Two small gears in a toy's drive each turn on a fixed pin that stands up from an acetal plate. Please design that pin. We use 40,000 a year.

All heights are from the housing's centre. The plate's hole is 1.96 mm across and runs from -10.0 up to -4.4. The gear sits above it, from -4.2 to 0.8, with a 2.1 mm bore. A drum turns overhead, from 1.0. Under the plate there is a pocket 4.7 mm across, down to -11.8.

The gear passes load from one side to the other, so the pin takes both tooth forces together: 5.8 N sideways at about -1.6, at worst. The gear turns at 133 rpm without grease. The pin must neither turn nor climb toward the drum.

The pin is a cantilever. With 5.8 N acting 2.8 mm above the plate, the moment is 16.2 N mm, and in a 2 mm pin that gives 16.2 / 0.785 = 20.6 MPa. Soft steel is ample, so I use cold-heading steel C10C.

It is cut from wire and headed in two blows, which wastes almost nothing at this volume.

The head is 3 mm across and 1 mm thick, and seats on the plate's underside at -10. It fixes the height and stops the pin from climbing. The shank is 10.4 mm long and ends at 0.4, which leaves 0.6 mm under the drum.

The shank is 2.0 mm throughout: 0.04 tight in the plate and 0.1 free in the gear. It is knurled only inside the plate, so the gear runs on smooth steel. A 0.25 mm chamfer leads it in.

The model, in FreeCAD:

```python
"""Idler pin, drawn without the knurl that it has inside the plate, from -10 to -4.4."""

import FreeCAD as App
import Part
from FreeCAD import Vector

SHAFT_D, SHAFT_CHAMFER = 2, 0.25
PIN_HEAD_D = 3
SUN_TOP = 0.4
IDLER_SHOULDER = -10
IDLER_HEAD_T = 1


def spigot(d, root, tip, lead):
    """A round seat's mate along z, d across at its root, with a lead-in."""
    way = 1 if tip > root else -1
    axis = Vector(0, 0, way)
    body = Part.makeCylinder(d / 2, abs(tip - root) - lead, Vector(0, 0, root), axis)
    nose = Part.makeCone(d / 2, d / 2 - lead, lead, Vector(0, 0, tip - way * lead), axis)
    return body.fuse(nose)


tip = SUN_TOP
shoulder = IDLER_SHOULDER
end = IDLER_SHOULDER - IDLER_HEAD_T

pin = spigot(SHAFT_D, shoulder, tip, SHAFT_CHAMFER)
pin = pin.fuse(spigot(PIN_HEAD_D, shoulder, end, SHAFT_CHAMFER))

result = pin.removeSplitter()
Part.show(result)
```
